- Closes the left side of a small indoor site robot, and takes half its weight (87 N) when two people lift it. Must come off with the drive wheel in place.
- Datum: floor under the axle; x left, y back, z up. It lies against walls at x = 127.
- M4 threads in those walls at (y, z): (-41.7, 221.8), (-35.2, 283.4), (40, 306), (205, 306), (122, 130), (270, 120).
- Bearing housing at (0, 110): flange 58 across. The 220 mm wheel starts at x = 147.
- Front cover's outer face runs from (-70, 86) to (-45, 320); the deck's top is at z = 320 and its side flange reaches down to 297.
- The rear hatch needs threads at x = 116. Its inner face is upright at y = 306.5, screw at z = 185; above, it slopes at 50°, screw at (264.4, 299.9).
- Bought snap-in handle: opening 112 x 38, wall 1.5 mm, 18 mm deep from the panel's outer face. Centre of mass: y = 99.
- Plaster dust; 50 a year.

The handle asks for a 1.5 mm wall, so the panel is 1.5 mm aluminium sheet, laser-cut, bent and powder coated. Aluminium keeps a lifted machine light, and 87 N on the opening's 112 mm edge is only 0.5 MPa.

The wheel covers the bearing housing, so a closed hole would trap the panel. A 60 mm notch, open below, clears the 58 mm flange and lets the panel move out a little and lift away. It must come out 16.5 mm before the handle's pocket passes the deck's flange, and the wheel leaves 18.5 mm.

Two flanges at the back follow the hatch, one upright and one at 50°. They reach 22 mm in from the outer face, which leaves 9.5 mm from screw centre to edge, and carry clinch nuts. A relief separates them at the knee, so each bends on its own line.

The handle's opening is centred at y = 100, in line with the centre of mass. Its top edge is at z = 292, 5 mm below the deck's flange. Six 4.5 mm holes take the M4 screws. The cut edges are brushed while the blank is flat, since people handle them.

CAD program (build123d, mm):

```python
"""Left panel. Its notch is open below, so it lifts off the bearing housing with the wheel in place."""

import math
from build123d import *

SHEET, SHEET_R = 2, 2.5  # chassis, shell and brackets, with their inside bend radius
PANEL, PANEL_R = 1.5, 1.5  # side panels, hatch and battery strap
PANEL_BEND = PANEL + PANEL_R
CLEAR = {2: 2.4, 3: 3.4, 4: 4.5, 5: 5.5, 6: 6.6}  # clearance holes, ISO 273
CLINCH_HOLE = {3: 4.2, 4: 5.4, 5: 6.4, 6: 8.7}
EDGE_BREAK = 0.3  # pan, shell, panels and hatch are too large to tumble: their blanks are brushed on both faces before bending
BASE_HALF, SKIRT_Z, DECK_Z = 127, 86, 320
FRONT_Y, LEAN = -70, 6
REAR_Y = 248
TAIL_Y, RAKE_ANGLE, HATCH_Z = 308, 50, 150  # the back runs out behind the deck, over battery and caster
RAKE_L = (TAIL_Y - REAR_Y - PANEL) / math.cos(math.radians(RAKE_ANGLE))
KNEE_Z = DECK_Z - RAKE_L * math.sin(math.radians(RAKE_ANGLE))
FRONT_LENGTH = (DECK_Z - SKIRT_Z) / math.cos(math.radians(LEAN))
BROW_Y = FRONT_Y + FRONT_LENGTH * math.sin(math.radians(LEAN))
FLANGE_HOLE = 14
HATCH_SCREWS, RAKE_SCREWS = ([(x, v) for x in (-116, 116)] for v in (185, -25))
PULL_AT = (100, 273)
PULL_CUT = (112, 38)
PAN_PANEL_SCREWS = [(122, 130), (270, 120)]  # like those in the shell, clear of the wheel
WHEEL_D = 220
AXLE_Z = WHEEL_D / 2
HOUSING_FLANGE_D = 58
FLIP = Rot(180, 0, 0)
FRONT = Pos(0, FRONT_Y, SKIRT_Z) * Rot(90 - LEAN, 0, 0)
REAR = Pos(0, TAIL_Y, 0) * Rot(0, 0, 180) * Rot(90, 0, 0)
RAKE = Pos(0, REAR_Y + PANEL, DECK_Z) * Rot(0, 0, 180) * Rot(RAKE_ANGLE, 0, 0)
SHELL_PANEL_SCREWS = [tuple((FRONT * Pos(0, v, -FLANGE_HOLE)).position)[1:] for v in (138, 200)] + [(y, DECK_Z - FLANGE_HOLE) for y in (40, 205)]


def discs(frame, points, d):
    with BuildSketch(Plane(frame)) as sketch:
        with Locations(*points):
            Circle(d / 2)
    return sketch.sketch


def pad(frame, w, l, r=0, at=(0, 0)):
    with BuildSketch(Plane(frame)) as sketch:
        with Locations(at):
            RectangleRounded(w, l, r) if r else Rectangle(w, l)
    return sketch.sketch


def outline(frame, points, r=0):
    with BuildSketch(Plane(frame)) as sketch:
        Polygon(*points, align=None)
        if r:
            fillet(sketch.vertices(), r)
    return sketch.sketch


def holes(frame, points, d, depth):
    """Holes from the frame's face inward, along its -z."""
    extrude(discs(frame, points, d), amount=depth, dir=-Plane(frame).z_dir, mode=Mode.SUBTRACT)


def pocket(frame, sketch, depth):
    extrude(sketch, amount=depth, dir=-Plane(frame).z_dir, mode=Mode.SUBTRACT)


def boss(frame, sketch, height):
    extrude(sketch, amount=height, dir=Plane(frame).z_dir)


def flange(start, end, out, up, angle, leg, t=SHEET, r=SHEET_R):
    """Bends a flange from the edge start-end of a sheet's outer face: it leaves along out, turns toward up, and runs on for leg."""
    a = math.radians(angle)
    arc = lambda radius, b: Vector(radius * math.sin(b), r + t - radius * math.cos(b))
    way = Vector(math.cos(a), math.sin(a)) * leg
    with BuildSketch(Plane(start, x_dir=out, z_dir=Vector(out).cross(Vector(up)))) as section:
        with BuildLine():
            ThreePointArc(arc(r + t, 0), arc(r + t, a / 2), arc(r + t, a))
            Polyline(arc(r + t, a), arc(r + t, a) + way, arc(r, a) + way, arc(r, a))
            ThreePointArc(arc(r, a), arc(r, a / 2), arc(r, 0))
            Line(arc(r, 0), arc(r + t, 0))
        make_face()
    run = Vector(end) - Vector(start)
    extrude(section.sketch, amount=run.length, dir=run.normalized())


def break_edges(sheet, thickness, edge, where=lambda at: True):
    """Breaks a sheet's cut edges on both faces. With an edge of 0 they stay square, as the laser leaves them."""
    faces = {}
    for face in sheet.faces():
        for e in face.edges():
            faces.setdefault(e, []).append(face)
    square = lambda e, a, b: abs(a.normal_at(e @ 0.5).dot(b.normal_at(e @ 0.5))) < 0.5
    if edge:
        chamfer([e for e, pair in faces.items() if not e.is_closed and abs(e.length - thickness) > 1e-4 and square(e, *pair) and where(e.center())], edge)


def side_frame(x):
    """Looks at the robot from +x: its x is the robot's y, its y the robot's z."""
    return Pos(x, 0, 0) * Rot(0, 0, 90) * Rot(90, 0, 0)


edge = EDGE_BREAK

x, inset, top = BASE_HALF + PANEL, PANEL + PANEL_BEND, DECK_Z - 1
face, back, notch = side_frame(x), TAIL_Y - inset, HOUSING_FLANGE_D + 2
raked = lambda v, relief=0: tuple((RAKE * Pos(0, v, -inset - relief)).position)[1:]
knee_v = inset * math.tan(math.radians(45 - RAKE_ANGLE / 2)) - RAKE_L
upright, rake = [(back, HATCH_Z), (back, raked(knee_v)[1] - 1)], [raked(knee_v + 1), raked(-6)]
with BuildPart() as panel:
    boss(face * FLIP, outline(face, [(FRONT_Y + 1, SKIRT_Z), (back - 1, SKIRT_Z), (back - 1, HATCH_Z), *upright, *rake, raked(-6, 1), (raked(3, 1)[0], top), (BROW_Y + 1, top)]), PANEL)
    for (start, end), frame, screws in ((upright, REAR, HATCH_SCREWS), (rake, RAKE, RAKE_SCREWS)):
        flange((x, *start), (x, *end), Plane(frame).z_dir, (-1, 0, 0), 90, 19, PANEL, PANEL_R)
        holes(frame * Pos(0, 0, -PANEL), screws, CLINCH_HOLE[4], PANEL)
    holes(face, [(0, AXLE_Z)], notch, PANEL)
    pocket(face, pad(face, notch, notch, 0, (0, AXLE_Z - notch / 2)), PANEL)
    break_edges(panel, PANEL, edge, lambda at: abs(at.Z - KNEE_Z) > 8)  # the relief between the flanges lies under the hatch
    holes(face, SHELL_PANEL_SCREWS + PAN_PANEL_SCREWS, CLEAR[4], PANEL)
    pocket(face, pad(face, *PULL_CUT, 4, PULL_AT), PANEL)

result = panel.part
```
